Two motor controllers ride on each drone arm, one above and one below. A pair of these parts, one on each side of the arm tube, carries them. 3,200 a year.

Let x run outward along the tube from the motor axis. The tube is 60 mm across, with level 5.2 mm cross holes at x -138 and -206, and 30 mm lead openings top and bottom at x -231. Each controller weighs 0.6 kg and has a rim 174 by 88 mm. Its seat is centred at x -172, 52.7 mm from the tube's axis, and rises outward by 7.5 degrees. From the seat's centre, M4 screws sit at -38 and 74 mm along it, 39 mm to each side. Plugs reach in at -62 (22 long, 24 wide, 36 deep) and at 68 (16 long, 38 wide, 29 deep).

Three 7 mm leads leave each controller outward. The next part starts at x -84. Rain, vibration and warm controllers are normal.

Splitting the carrier along the tube lets each half draw sideways from a simple mould and clamp on after the leads are pulled. I use glass-filled nylon for stiffness beside warm controllers.

Each half has a bed of 30 mm radius and stops 0.2 mm short of the middle. The two never touch, so their M5 bolts grip the tube. The bolts pass through the tube's cross holes, and the saddle can neither slide nor turn.

Inside is a duct 21 mm deep in each half, with windows for the plugs and notches in the outer end for the motor leads. The windows taper by 3.5 degrees, where steel shuts on steel.

Outside, six ribs, about 2.5 mm thick, tie the two sloping flanges together. The flanges are about 3 mm thick, and the open bays between the ribs let a hand put nuts under the controller's screws. Those four holes lie across the mould's pull, so they are drilled afterwards.

The model, in build123d:

```python
"""Saddle half."""

import functools
import math
from collections import defaultdict
from typing import NamedTuple
from build123d import *

TUBE_D = 60
SADDLE_OUT, SADDLE_IN, SADDLE_H, SADDLE_SLOPE, SADDLE_HALF, SADDLE_WEB = -86, -258, 64, 7.5, 44, 21
SADDLE_RIBS, SADDLE_BOLTS = 6, (-138, -206)
ESC_BOLTS = [(x, y) for x in (-38, 74) for y in (-39, 39)]
ESC_POWER, ESC_PHASE = (-62, 6), (68, 12.5)  # x of each socket, and y of its poles
SUPPLY_PLUG, PHASE_PLUG = (22, 24, 6, 36), (16, 38, 3, 29)  # length, width, corner, reach below the lid
MOULD_DRAFT = 1.0
SHUT_OFF = 3.5
BLEND, ROOT_BLEND = 1.3, 0.8  # inside corners of the mouldings: between walls, and at the roots of ribs and bosses
UP = (Align.CENTER, Align.CENTER, Align.MIN)
X, Y, Z = Vector(1, 0, 0), Vector(0, 1, 0), Vector(0, 0, 1)
SIDES = (-1, 1)
PITCH = {3: 0.5, 4: 0.7, 5: 0.8, 6: 1.0, 8: 1.25, 10: 1.5, 12: 1.75}


def sin(degrees):
    return math.sin(math.radians(degrees))


def cos(degrees):
    return math.cos(math.radians(degrees))


def tan(degrees):
    return math.tan(math.radians(degrees))


def at(point, z_dir=Z, x_dir=None):
    return Location(Plane(origin=point, z_dir=z_dir, x_dir=x_dir))


class Bore(NamedTuple):
    """A drilled hole. tap: the depth of its thread, d being the thread's size; fine: the pitch of a fine thread."""
    at: tuple
    along: Vector
    d: float
    depth: float
    tap: float = 0
    ream: bool = False
    fine: float = 0

    @property
    def pitch(self):
        return self.fine or PITCH[self.d]


def drill(bores):
    sizes = defaultdict(list)
    for b in bores:
        if 0 < b.tap < b.depth:
            sizes[b.d, b.tap].append(at(b.at, b.along))
            sizes[b.d - b.pitch, b.depth].append(at(b.at, b.along))
        else:
            sizes[b.d, b.depth].append(at(b.at, b.along))
    for (d, depth), places in sizes.items():
        with Locations(*places):
            Cylinder(d / 2, depth, align=UP, mode=Mode.SUBTRACT)


def outline(points, plane=Plane.XY):
    """A face through (u, v) or (u, v, corner radius)."""
    with BuildSketch() as sketch:
        Polygon(*[p[:2] for p in points], align=None)
        for radius in {p[2] for p in points if len(p) > 2}:
            corners = [Vector(p[:2]) for p in points if p[2:] == (radius,)]
            fillet([v for v in sketch.vertices() if any((Vector(v) - c).length < 1e-4 for c in corners)], radius)
    face = sketch.face()
    return plane * (face if face.normal_at().Z > 0 else -face)


def pegs(points, along, d, length, draft=MOULD_DRAFT, mode=Mode.ADD):
    """Bosses or core pins, d across at the points, that widen on their way by the draft."""
    with Locations(*[at(point, along) for point in points]):
        Cone(d / 2, d / 2 + length * tan(draft), length, align=UP, mode=mode)


def rounded(plane, width, height, radius):
    return outline([(i * width / 2, j * height / 2, radius) for i, j in ((1, 1), (-1, 1), (-1, -1), (1, -1))], plane)


def pads(places, width, height, radius, length, draft=MOULD_DRAFT, mode=Mode.ADD):
    """Rounded rectangles at the places, which narrow on their way by the draft."""
    with BuildPart() as one:
        extrude(rounded(Plane.XY, width, height, radius), amount=length, dir=Z, taper=draft)
    with Locations(*places):
        add(one.part, mode=mode)


def arm_plane(y):
    """Sketches in x and z, at that y, facing +y."""
    return Plane(origin=(0, y, 0), x_dir=X, z_dir=Y)


def side_view(points, y):
    return outline([(p[0], -p[1], *p[2:]) for p in points], arm_plane(y))


SADDLE_GAP, SADDLE_FLANGE, SADDLE_WALL, SADDLE_SEAT = 0.2, 3.5, 2.5, 36.5
SADDLE_MID = (SADDLE_OUT + SADDLE_IN) / 2


def saddle_top(x):
    return SADDLE_H - (SADDLE_OUT - x) * tan(SADDLE_SLOPE)


def saddle_bay(x0, x1, less, y):
    return side_view([(x0, less - saddle_top(x0)), (x1, less - saddle_top(x1)), (x1, saddle_top(x1) - less), (x0, saddle_top(x0) - less)], y)


def esc_place(s):
    """The controller's seat on the saddle: above the arm for s = 1, below it for -1."""
    return Rot(90 - 90 * s, 0, 0) * Pos(SADDLE_MID, 0, saddle_top(SADDLE_MID)) * Rot(0, -SADDLE_SLOPE, 0)


SADDLE_BORES = [Bore(tuple((esc_place(s) * Pos(x, s * abs(y), 0)).position), Vector(sin(SADDLE_SLOPE), 0, -s * cos(SADDLE_SLOPE)), 4.5, SADDLE_FLANGE + 0.5) for s in SIDES for x, y in ESC_BOLTS if y > 0]


@functools.cache
def saddle_room():
    """What the mould's core forms: the tube's bed, and the cable duct with its windows."""
    with BuildPart() as room:
        extrude(saddle_bay(SADDLE_IN + SADDLE_WALL, SADDLE_OUT - SADDLE_WALL, SADDLE_FLANGE, 0), SADDLE_WEB, taper=MOULD_DRAFT)
        fillet(room.edges().filter_by(lambda e: e.center().Y > 1), BLEND)
        with Locations(at((SADDLE_MID, 0, 0), X)):
            Cylinder(TUBE_D / 2, 2 * (SADDLE_OUT - SADDLE_IN))
        for x, (length, width, _, _) in ((ESC_POWER[0], SUPPLY_PLUG), (ESC_PHASE[0], PHASE_PLUG)):  # the plugs stand in these
            pads([esc_place(s) * at((x, 0, 0), s * Y, X) for s in SIDES], length + 4, 20, 2, width / 2 + 1, SHUT_OFF)
        pads([at((SADDLE_OUT, 0, s * 37), Y, X) for s in SIDES], 12, 20, 2, SADDLE_WEB - 3, 3)
    return room.part


@functools.cache
def saddle_moulding():
    pitch = (SADDLE_OUT - SADDLE_IN - SADDLE_WALL) / (SADDLE_RIBS - 1)
    with BuildPart() as bays:
        for k in range(SADDLE_RIBS - 1):
            x = SADDLE_IN + SADDLE_WALL + k * pitch
            extrude(saddle_bay(x - 0.2, x + pitch - SADDLE_WALL + 0.2, SADDLE_FLANGE - 0.5, SADDLE_HALF + 1), SADDLE_HALF + 1 - SADDLE_WEB - SADDLE_WALL, dir=-Y, taper=0.8)
        with Locations(at((SADDLE_IN, 0, 0), X)):
            Cylinder(TUBE_D / 2 + SADDLE_WALL, SADDLE_OUT - SADDLE_IN, align=UP, mode=Mode.SUBTRACT)
        fillet(bays.edges().filter_by(lambda e: e.center().Y < SADDLE_HALF), BLEND)
        pegs([(x, SADDLE_SEAT, 0) for x in SADDLE_BOLTS], -Y, 11, 8, mode=Mode.SUBTRACT)
        fillet(bays.edges(Select.NEW), ROOT_BLEND)
    with BuildPart() as half:
        extrude(saddle_bay(SADDLE_IN - 0.6, SADDLE_OUT + 0.6, 0, SADDLE_GAP), SADDLE_HALF - SADDLE_GAP, taper=0.5)
        add(bays.part, mode=Mode.SUBTRACT)
        waves = [[(SADDLE_HALF + 2, -saddle_top(x) + 4), (SADDLE_HALF - 1, -saddle_top(x) + 6), (32, -saddle_top(x) / 2, 14), (41, 0, 20), (32, saddle_top(x) / 2, 14), (SADDLE_HALF - 1, saddle_top(x) - 6), (SADDLE_HALF + 2, saddle_top(x) - 4)] for x in (SADDLE_IN - 2, SADDLE_OUT + 2)]
        loft([outline(wave, Plane.YZ.offset(x)) for wave, x in zip(waves, (SADDLE_IN - 2, SADDLE_OUT + 2))], ruled=True, mode=Mode.SUBTRACT)  # the ribs dip on both sides of the tube
        pegs([(x, TUBE_D / 2 - 3, 0) for x in SADDLE_BOLTS], Y, 5.5, 12, mode=Mode.SUBTRACT)
        add(saddle_room(), mode=Mode.SUBTRACT)
    return half.part


with BuildPart() as half:
    add(saddle_moulding())
    drill(SADDLE_BORES)

result = half.part
```
